- Outer wall of a double-walled drinking bottle. The space inside it is evacuated, so the air presses on it with 1 bar.
- Heights are from the table; widths are diameters in mm.
- Liner (304 steel, 0.4 thick): 66 wide up to 182, then a rounded shoulder to a 40.8 neck at 207. Keep 2 mm clear of it.
- The liner's mouth, 43.2 outside, needs support from 222.8 to 223.7, where its lip starts to curve out. Its turned-down lip, 47.7 inside and 48.5 outside, covers the neck from 219 to 225 and should lie flush.
- Outer bottom (same sheet): 70.98 outside from 17 to 24.5, narrowing below at 30° from the axis. The joint is gas-tight.
- Base cup: 71.70 bore, rim at 25.5. It grips the shell and needs a stop.
- A wire handle drops onto the shoulder.
- Must enter a 75 mm cup holder, paint included.
- 100,000 a year.

Air pressure, the cup holder and gas-tight joints to 304 sheet decide this wall. It is 304 tube, 73 mm across and 0.4 mm thick, which buckles near 5 bar against the 1 bar it bears. With 60 µm of powder coat it is 73.1 mm.

Five dies of 8% each neck the tube to 48.5 mm, with radii of 45 and 28 mm at the shoulder's ends. The top 6 mm is stepped in by one sheet thickness, so the liner's lip lies flush. The rim curls inward to a 43.2 mm bore that centres the liner's mouth and backs the lip as it is rolled.

The foot is closed in a sizing die once the outer bottom is inside. It becomes 71.78 mm outside, 0.04 mm a side over the base cup's bore, and the step above it stops the cup at 25.5. The last 3.5 mm is tucked in at 30°, which holds the bottom from below, gives an edge to weld and leads the cup on.

The model, in CadQuery:

```python
"""Shell."""

import math
import cadquery as cq

SHEET = 0.4  # one gauge of stainless tube and strip
GRIP = 0.04  # radial interference of the base cup
BODY_R, NECK_R, MOUTH_Z = 36.5, 24.25, 225
TAPER_Z, SHOULDER_R, SHOULDER_Z = 155, 35.6, 190.5
SLOPE = 30  # of the shoulder, from the axis
SLANT = math.tan(math.radians(SLOPE))
NECK_Z = SHOULDER_Z + (SHOULDER_R - NECK_R) / SLANT
BAND_H, LIP_EDGE = 6, 1.25  # the liner's lip, turned down over the neck
STEP_H = 0.6  # of the joggles under the lip and at the foot
BASE_R, BASE_H = 36.25, 25.5
FOOT_R, FOOT_Z = BASE_R - SHEET + GRIP, 16.5  # the shell's stepped foot seats the base cup
TUCK, TUCK_EDGE = 3.5, 2  # the foot's edge is turned in under the outer bottom, at SLOPE, and leads the base cup on
MOUTH_R = 21.2
NEST_H = 2.2
SHELL = [
    (FOOT_R - TUCK * SLANT, FOOT_Z - TUCK, 0),
    (FOOT_R, FOOT_Z, TUCK_EDGE + SHEET),
    (FOOT_R, BASE_H, 0.3),
    (BODY_R, BASE_H + STEP_H, 1.5),
    (BODY_R, TAPER_Z, 800),
    (SHOULDER_R, SHOULDER_Z, 45),
    (NECK_R, NECK_Z, 28),
    (NECK_R, MOUTH_Z - BAND_H - STEP_H, 0.6),
    (NECK_R - SHEET, MOUTH_Z - BAND_H, 0.2),
    (NECK_R - SHEET, MOUTH_Z - SHEET, LIP_EDGE - SHEET),
    (MOUTH_R + SHEET, MOUTH_Z - SHEET, LIP_EDGE - SHEET),
    (MOUTH_R + SHEET, MOUTH_Z - NEST_H, 0),
]


def skin(line, rows, shift=0):
    """The line through the rows, with its corners rounded, shifted to its left."""
    points = [cq.Vector(x, z) for x, z, _ in rows]
    runs = [(b - a).normalized() for a, b in zip(points, points[1:])]

    def place(point, run):
        return point.x - run.y * shift, point.y + run.x * shift

    start = place(points[0], runs[0])
    line = line.lineTo(*start) if shift else line.moveTo(*start)
    for point, row, u, v in zip(points[1:], rows[1:], runs, runs[1:]):
        radius, half = row[2], u.getAngle(v) / 2
        reach = radius * math.tan(half)
        middle = point + (v - u).normalized() * (radius / math.cos(half) - radius)
        line = line.lineTo(*place(point - u * reach, u)).threePointArc(
            place(middle, (u + v).normalized()), place(point + v * reach, v)
        )
    return line.lineTo(*place(points[-1], runs[-1]))


rows = SHELL

# up the outside, then back down the inside
profile = skin(cq.Workplane("XZ"), rows)
profile = skin(profile, rows[::-1], -SHEET).close()

result = profile.revolve(360, (0, 0, 0), (0, 1, 0))
```
